- Interrupts a light beam so that pupils can count how far a small car has rolled. The road wheel on the same shaft is 65 mm in diameter; a count is wanted every 12 mm or finer.
- Shaft: 5.4 mm with flats 3.7 mm apart, plastic. The disc goes on by hand and stays on.
- Fork sensor from above: 5 mm gap, its beam 7.5 to 10 mm from the shaft's axis.
- A deck lies 11.7 mm above the axis, with a cross-shaped opening over the disc: 20 mm long and 6.4 mm wide for the disc, and 14.2 mm across it by 6 mm for the sensor's arms.
- The maker's sheet cutter makes no slot narrower than 0.6 of the thickness.
- No load to speak of, 200 rpm, indoors.
- 40,000 a year.

A 65 mm wheel rolls 204 mm a turn, so at least 18 slots are needed. I take 20, for 10.2 mm a count.

They sit between 7.2 and 10.3 mm from the axis, to cover the beam's range. At the inner end the pitch is only 2.26 mm. In 3 mm sheet the narrowest slot would be 1.8 mm and the bars 0.46 mm, too frail to handle. In 2 mm acrylic I can cut slots of 1.45 mm and keep bars of 0.8 mm. The thinner disc also leaves 1.5 mm on each side in the sensor's gap.

The outside is 24 mm, which leaves a 1.7 mm rim round the slots. Its edge stands 0.3 mm into the deck's opening. The sheet's masking paper stays on, because clear acrylic would let the beam through.

Acrylic cracks if forced, so the bore clears the shaft by 0.1 mm in diameter and across the flats. Only one small rib on each flat stands 0.07 mm into the shaft and grips. Laser cutting gives slots, bore and ribs in one pass.

The model, in FreeCAD:

```python
"""Encoder disc."""

import math

import FreeCAD as App
import Part
from FreeCAD import Vector

FOUR_WAYS = [(angle, 0) for angle in (0, 90, 180, 270)]
DISC_D, DISC_SLOTS, DISC_SLOT, DISC_SLOT_R = 24, 20, (3.1, 1.45), 8.75
DISC_T = 2  # the laser cuts no slot this narrow in the 3 mm sheet
SHAFT_D = 5.4
SHAFT_FLATS = 3.7
BITE, CRUSH_R = 0.1, 0.3  # a rib's usual bite into a shaft, not used for this disc, which has PUSH_BITE; and a rib's radius
PUSH_PLAY, PUSH_BITE = 0.1, 0.07  # wheel and disc go on by hand: their walls clear the shaft, and one low rib grips each flat


def two_flats(diameter, flats):
    r, y = diameter / 2, flats / 2
    x = math.sqrt(r**2 - y**2)
    edges = [
        Part.Arc(Vector(x, -y, 0), Vector(r, 0, 0), Vector(x, y, 0)).toShape(),
        Part.LineSegment(Vector(x, y, 0), Vector(-x, y, 0)).toShape(),
        Part.Arc(Vector(-x, y, 0), Vector(-r, 0, 0), Vector(-x, -y, 0)).toShape(),
        Part.LineSegment(Vector(-x, -y, 0), Vector(x, -y, 0)).toShape(),
    ]
    return Part.Face(Part.Wire(edges))


def crush_ribs(across, places, bite=BITE):
    """Section of the ribs in a socket for a shaft of that size; places: each rib's direction, and its offset along the wall."""
    ribs = []
    for angle, offset in places:
        circle = Part.makeCircle(CRUSH_R, Vector(across / 2 - bite + CRUSH_R, offset, 0))
        circle.rotate(Vector(0, 0, 0), Vector(0, 0, 1), angle)
        ribs.append(Part.Face(Part.Wire([circle])))
    return ribs


up = Vector(0, 0, DISC_T)
bore = two_flats(SHAFT_D + PUSH_PLAY, SHAFT_FLATS + PUSH_PLAY).extrude(up)
for rib in crush_ribs(SHAFT_FLATS, FOUR_WAYS[1::2], PUSH_BITE):
    bore = bore.cut(rib.extrude(up))

disc = Part.makeCylinder(DISC_D / 2, DISC_T)
length, width = DISC_SLOT
slot = Part.makeBox(length, width, DISC_T, Vector(DISC_SLOT_R - length / 2, -width / 2, 0))
for i in range(DISC_SLOTS):
    disc = disc.cut(slot.rotated(Vector(0, 0, 0), Vector(0, 0, 1), i * 360 / DISC_SLOTS))
disc = disc.cut(bore)

result = disc
Part.show(result)
```
